Please design the cross member for the pusher frame of a palletiser. The frame has two upright steel plates, 7.9 mm thick, with inner faces 1,838 mm apart. They are bolted down only in their lower half. A drive chain runs 35 mm inside each plate's mid-plane and pulls with up to 3.4 kN, which tries to lean the top edges inward. Two of these members must hold the tops apart.

A pusher bar returns above them. Measured from the bar's axis, its end lugs sweep 26 mm downward, and the cross member's own axis is fixed 58 mm down. The bar's chains run on plastic strips on the plates' inner faces, whose undersides lie 24 mm down. Cases pass 233 mm below the bar's axis. The hall is dry, and 24 pieces are needed a year.

Between the lugs' sweep and the member's axis there are 32 mm, so the section may rise no more than that above its own centre. A 50.8 mm square tube rises 25.4 mm and leaves almost 7 mm for wear of the chains and their strips.

The chain's offset gives 3.4 kN × 35 mm = 120 N m. If one tie took all of it, the stress would be 120,000 ÷ 8,400 mm³ = 14 MPa. Stiffness matters more than strength: over 1,838 mm the tube sags about 0.15 mm under its own weight, which hardly touches the clearance.

It is S235 tube with a 3.18 mm wall, sawn square to 1,838 mm. The flat ends butt against the plates and can be welded all round, so the tie resists leaning as well as spreading. It needs no holes or end plates.

The part in FreeCAD (millimetres):

```python
"""Pusher tie."""

import FreeCAD as App
import Part
from FreeCAD import Vector

T3 = 3.04
T8 = 7.94
SQ51 = (50.8, 50.8, 3.18)
TOWER_Y = 1100
HEAD_BEAM = (170, 220)
PLATE_Y = TOWER_Y - HEAD_BEAM[0]  # from the middle to the beams that the frame stands between
PUSHER_Y = PLATE_Y - T3


def rounded_bar(w, h, radius, length):
    bar = Part.makeBox(w, h, length, Vector(-w / 2, -h / 2, -length / 2))
    corners = [e for e in bar.Edges if abs(e.Vertexes[0].Z - e.Vertexes[1].Z) > length / 2]
    return bar.makeFillet(radius, corners)


def tube(w, h, wall, length):
    outer = rounded_bar(w, h, 2 * wall, length)
    inner = rounded_bar(w - 2 * wall, h - 2 * wall, wall, length)
    return outer.cut(inner)


result = tube(*SQ51, 2 * (PUSHER_Y - T8))
Part.show(result)
```
